When a cabinet latch is unlocked, this spring throws its handle 45° outward and holds it there against its weight, which asks for about 32 N mm at the open stop. It sits round a 4 mm hinge pin in a 7.4 mm wide fork, and its two ends press on flat seats 3.75 mm either side of the pin's axis, one on the shaft and one in the handle, both reaching 7.5 mm along the shut handle. It lives outdoors in the damp and works at every opening; 50,000 a year.

The seats are parallel when the handle is shut, so both legs point the same way there, 7.5 mm long. I coil the spring from 1 mm stainless spring wire, which needs no plating in the damp, and stress relieve it.

With 5.5 coils of 6.5 mm mean diameter its rate is 185,000 / (64 × 6.5 × 5.5) = 81 N mm per radian. Wound up 78° when shut, it gives about 110 N mm. At the open stop 33° remain, and 47 N mm, half as much again as the weight asks for. The wire's bending stress when shut is 32 × 110 / π = 1,120 MPa, which spring-hard wire of this size takes.

The wound coil is 5.5 mm inside, 0.75 mm clear of the pin all round. It is 6.8 mm wide, so it doesn't bind in the fork.

CAD program (FreeCAD, mm):

```python
"""Lift spring. Wound about z, as it sits with the handle shut: both legs point toward -y."""

import FreeCAD as App
import Part
from FreeCAD import Vector

WIRE_D, COIL_R, COILS, COIL_PITCH, LEG_L = 1, 3.25, 5.5, 1.05, 7.5

coil = Part.makeHelix(COIL_PITCH, COILS * COIL_PITCH, COIL_R).Edges[0]
start, end = coil.valueAt(coil.FirstParameter), coil.valueAt(coil.LastParameter)
leg = Vector(0, -LEG_L, 0)
first = Part.LineSegment(start + leg, start).toShape()
last = Part.LineSegment(end, end + leg).toShape()
wire = Part.Wire([first, coil, last])

profile = Part.Wire([Part.makeCircle(WIRE_D / 2, Vector(COIL_R, -LEG_L, 0), Vector(0, 1, 0))])
result = wire.makePipeShell([profile], True, False, 0)
Part.show(result)
```
